A flat handle slides in the forked end of a 15.9 mm spindle, and this part crosses the fork through a 5 mm hole to guide the handle and end its travel. The handle is 4 mm thick with a slot 5.5 mm wide, and a hand may pull it against the end with about 100 N. Installers must be able to take the part out and refit it with simple tools; on the far side of the spindle, 15.9 mm from the near side, a bought clip 0.7 mm thick for a 4 mm groove secures it, in damp air under a cap, and 5,000 are made a year.

A pull of 100 N shears two sections of 18.9 mm² each, under 3 MPa, so strength does not decide anything here. Easy removal does. The shank is 4.9 mm, a slip fit in the 5 mm hole, and one clip holds it.

It is headed in one blow from C10C wire, the groove is rolled, and zinc keeps rust from seizing it in the hole. The head is 8 mm across and 2 mm high, wide enough to stop against the spindle. From head to clip there is 16.3 mm, 0.4 mm more than the spindle's diameter, so the clip goes on without force. The shank is 19 mm long and leaves 2 mm behind the clip. Its end is chamfered by 0.5 mm to find the way through fork and handle.

The model, in build123d:

```python
"""Guide pin."""

from build123d import *

PLUG_BORE = 16
STEM_D = PLUG_BORE - 0.1
CLIP_PLAY = 0.05
GUIDE_D = 4.9
GUIDE_L = 19
GUIDE_HEAD_D, GUIDE_HEAD_L, GUIDE_GRIP = 8, 2, STEM_D + 0.4
GUIDE_CLIP = (4, 9, 0.7)  # DIN 6799
GUIDE_PIN = [(0, -GUIDE_L), (GUIDE_D / 2 - 0.5, -GUIDE_L), (GUIDE_D / 2, 0.5 - GUIDE_L), (GUIDE_D / 2, 0), (GUIDE_HEAD_D / 2, 0),
             (GUIDE_HEAD_D / 2, GUIDE_HEAD_L - 0.5), (GUIDE_HEAD_D / 2 - 0.5, GUIDE_HEAD_L), (0, GUIDE_HEAD_L)]


def outline(corners):
    """A face through corners (x, y), or (x, y, radius) where they are rounded."""
    with BuildSketch() as face:
        Polygon(*[corner[:2] for corner in corners], align=None)
        for x, y, radius in [corner for corner in corners if len(corner) == 3]:
            fillet(face.vertices().sort_by_distance((x, y, 0))[0], radius)
    return face.sketch


def make_ring(bore, outside, thick):
    with BuildPart() as ring:
        with BuildSketch():
            Circle(outside / 2)
            Circle(bore / 2, mode=Mode.SUBTRACT)
        extrude(amount=thick)
    return ring.part


groove, outside, thick = GUIDE_CLIP
with BuildPart() as pin:  # a slip fit: installers take it out and refit it
    with BuildSketch(Plane.XZ):
        add(outline(GUIDE_PIN))
    revolve(axis=Axis.Z)
    with Locations((0, 0, -GUIDE_GRIP - thick)):
        add(make_ring(groove, outside, thick + CLIP_PLAY), mode=Mode.SUBTRACT)

result = pin.part
```
